Our drone's battery slides in from the tail between two plates. Design the bay that guides and stops it; 150 a year.

Datum: the lower plate's top at mid-width, 114 ahead of its tail edge; y to the tail, z up. The upper plate is at z 45; both are 2 thick and end at y 114. The battery is 61 wide, reaches z 43, and has its upper edges bevelled by 4, its lower ones nearly square. It must not go in upside down.

Latched, its nose stands at y −28.5. It needs 1.5 more travel to latch, and no more. A sponge on its nose, 30 wide, from z 2.5 to 11.5, must be squeezed to 5.6 when latched, and pushes back with 20 N. In a crash the battery pushes forward with 420 N. Its connector reaches forward from the nose into one on a board, 21 wide, from z 16.6 to 27; both need a free way. The board is 60 wide, lies at z 15 to 16.6 and ends at y −33.

Posts leave x ±31.8 at y 10, and ±37.5 at y 108.5. Holes of 3.5 are free in the lower plate at (±28.5, −33.5), (±33.5, 36), (±33.5, 100), and in the upper at (±28.6, −29.5), (±28.6, 106). Users wear gloves and work in the dark.

Gloves and darkness ask for a mouth that finds the battery by itself: over the last 6 mm its walls open by 2.4 a side. The keys in the upper corners, from z 38 up, open by only 1.05, and these set how far off the battery may come. Inside, 0.15 a side remains. All of it is one sintered PA12 piece, which needs no mould.

The posts limit the walls to 1.1. They are only 8 high along the battery, which is enough to steer it, and full height at mouth and stops. Bars under the upper plate tie them together.

Keys fill the upper corners at both ends. The bevelled edges pass them; turned over, the square edges hit them at the mouth.

Two stops at y −30 give the 1.5 of overtravel. Each is 9 wide, 2.7 thick and 45 high. With 210 N at its middle it bends by 945 N mm, or 17 MPa. The walls behind are too low to take this up, so each stop and its rib stand as an angle between the plates, with a peg at either end. 210 N spread over its height bend the angle by 210 × 45/8, or 1180 N mm. Ribs as thin as the walls, even 9 long, would give it 31 mm³ and press the rib's edge at 38 MPa, too near the 48 that PA12 bears. So the ribs grow outward to 2.7 and are 7 long, for 52 mm³ and 23 MPa. They end at y −23, well clear of the posts, and 0.5 from the payload's press nuts, which stand on the lower plate at (±34.7, −20) and are 5.5 across.

Between the stops, a shallow box backs the sponge at y −34.1, 5.6 ahead of the latched nose.

Ten pegs of 3.3 lock the guide between the plates without screws. The four at the stops take nearly all of the 420 N, since only long thin walls lead to the others; it shears them at 12 MPa, which PA12 bears.

The part in build123d (millimetres):

```python
"""Battery guide. The bay between floor and deck: two walls with a flared mouth, keys for the battery's bevels, and the stops for its nose and its buffer. Here z = 0 lies 21 above the top of the floor, the lower plate"""

import math
from build123d import *

SIDES = (1, -1)
UP = (Align.CENTER, Align.CENTER, Align.MIN)
FIT = 0.15  # a side, between sintered pieces
PLATE_T = 2
FLOOR_Z = -21
POST_L = 45
DECK_Z = FLOOR_Z + POST_L
TAIL_Y = 114
STOP_Y, OVERTRAVEL = -30, 1.5  # the battery can go this far past its latch, more than the pieces between them scatter; a buffer pushes it back onto the barb
BUFFER, BUFFER_Z, BUFFER_WALL = (30, 5.6, 9), FLOOR_Z + 2.5, 2  # sponge 8 thick under the battery's socket, drawn as squeezed: about 20 N; it is new with every pack
BATTERY_W = 61
BATTERY_Z = (FLOOR_Z + 0.05, 22)
BATTERY_Y = (STOP_Y + OVERTRAVEL, 148)
BATTERY_KEY = 4  # its upper edges are bevelled, so that the bay refuses it upside down
GUIDE_T, GUIDE_H, GUIDE_FLARE, GUIDE_MOUTH_L, STOP = 1.1, 8, (2.4, 6), 11, (9, 2.7, 7)  # walls of the bay; flare of its mouth; width and thickness of the stops, length of their ribs, which are as thick and end short of the payload's nuts
PEG_D = 3.3
FLOOR_PEGS = [(28.5, -33.5), (33.5, 36), (33.5, 100)]
DECK_PEGS = [(28.6, -29.5), (28.6, 106)]


def sin(a):
    return math.sin(math.radians(a))


def cos(a):
    return math.cos(math.radians(a))


def both_sides(points):
    """The points and their mirror images across x = 0."""
    return [(s * p[0], *p[1:]) for s in SIDES for p in points]


def symmetric(half):
    """A whole outline from its left half."""
    return [*half, *[(-p[0], *p[1:]) for p in reversed(half)]]


def outline(corners):
    """A face from corners (x, y) or (x, y, radius)."""
    ends = []
    for before, at, after in zip([corners[-1], *corners], corners, [*corners[1:], corners[0]]):
        p = Vector(at[:2])
        a, b = (Vector(before[:2]) - p).normalized(), (Vector(after[:2]) - p).normalized()
        r, half = at[2] if len(at) > 2 else 0, a.get_angle(b) / 2
        reach = r * cos(half) / sin(half)
        ends.append((p + a * reach, p + (a + b).normalized() * (r / sin(half) - r), p + b * reach) if r else (p,))
    edges = []
    for this, following in zip(ends, [*ends[1:], ends[0]]):
        if len(this) == 3:
            edges.append(Edge.make_three_point_arc(*this))
        edges.append(Edge.make_line(this[-1], following[0]))
    face = Face(Wire(edges))
    return face if face.normal_at().Z > 0 else -face


def block(x, y, z):
    """A box between two values on each axis."""
    low, high = [min(v) for v in (x, y, z)], [max(v) for v in (x, y, z)]
    return Solid.make_box(*(b - a for a, b in zip(low, high)), Plane(low))


def span(width, middle=0):
    return middle - width / 2, middle + width / 2


def facing(point, way):
    """A place at the point whose z axis points that way."""
    return Location(Plane(point, z_dir=way))


def battery_section(inset):
    """The pack's section, or with an inset the room in it; with a negative inset, the bay round it."""
    x, low, top, key = BATTERY_W / 2 - inset, BATTERY_Z[0] + inset, BATTERY_Z[1] - inset, BATTERY_KEY - 0.6 * inset
    return outline(symmetric([(x - key, top), (x, top - key), (x, low, 1.5 - inset / 2)]))


def across(y):
    """The plane of a section at y; it looks forward."""
    return Plane.XZ.offset(-y)


def peg(x, y, z, way):
    """Locates a sintered piece in the floor or the deck."""
    with BuildPart() as part:
        with Locations(facing((x, y, z), (0, 0, way))):
            Cylinder(PEG_D / 2, PLATE_T - 0.2, align=UP)
        chamfer(part.edges().group_by(Axis.Z)[-1 if way > 0 else 0], 0.4)
    return part.part


front, x, (flare, run), (stop_w, stop_t, rib) = STOP_Y, BATTERY_W / 2 + FIT, GUIDE_FLARE, STOP
cheeks = [(front - stop_t, front + 5), (TAIL_Y - GUIDE_MOUTH_L, TAIL_Y)]
with BuildPart() as keys:
    for s in SIDES:
        add([block((s * (x - BATTERY_KEY - 0.5), s * (x + GUIDE_T)), y, (BATTERY_Z[1] - BATTERY_KEY - 1, DECK_Z)) for y in cheeks])
    for stations in (((front, FIT), (front + 2, FIT), (cheeks[0][1], 1)), ((cheeks[1][0], FIT), (TAIL_Y - run, FIT), (TAIL_Y, 1.2))):
        for y, room in stations:
            with BuildSketch(across(y)):
                add(battery_section(-room))
        loft(ruled=True, mode=Mode.SUBTRACT)
with BuildPart() as part:
    for s in SIDES:
        mouth = [(x, cheeks[1][0]), (x, TAIL_Y - run), (x + flare, TAIL_Y), (x + flare + 1.5, TAIL_Y), (x + 1.5, TAIL_Y - run - 1), (x + 1.5, cheeks[1][0])]
        with BuildSketch(Plane.XY.offset(FLOOR_Z)):
            add(outline([(s * u, v) for u, v in mouth]))
            add(outline([(s * u, v) for u, v in ((x - stop_w, front), (x, front), (x, front + rib - 2), (x + GUIDE_T - 0.3, front + rib), (x + stop_t, front + rib), (x + stop_t, front - stop_t), (x - stop_w, front - stop_t))]))
        extrude(amount=POST_L)
        add(block((s * x, s * (x + GUIDE_T)), (front, TAIL_Y - run), (FLOOR_Z, FLOOR_Z + GUIDE_H)))
    add([keys.part, block(span(2 * x), (front - stop_t, front), (FLOOR_Z, FLOOR_Z + 3))])
    add([block(span(2 * x), y, (BATTERY_Z[1] + 0.5, DECK_Z)) for y in ((front, cheeks[0][1]), (cheeks[1][0], TAIL_Y - run))])  # bars under the deck tie the walls
    back, heights = BATTERY_Y[0] - BUFFER[1], (FLOOR_Z, BUFFER_Z + BUFFER[2])
    add(block(span(BUFFER[0] + 2 * BUFFER_WALL), (back - BUFFER_WALL, front - 1), heights))
    add(block(span(BUFFER[0] + BUFFER_WALL), (back, front), (FLOOR_Z + BUFFER_WALL, heights[1])), mode=Mode.SUBTRACT)
    with Locations(*[(u, v, FLOOR_Z) for u, v in both_sides(FLOOR_PEGS)]):
        Box(PEG_D + 1.8, PEG_D + 1.8, 2, align=UP)
    add([peg(u, v, z, way) for spots, z, way in ((FLOOR_PEGS, FLOOR_Z, -1), (DECK_PEGS, DECK_Z, 1)) for u, v in both_sides(spots)])

result = part.part
```
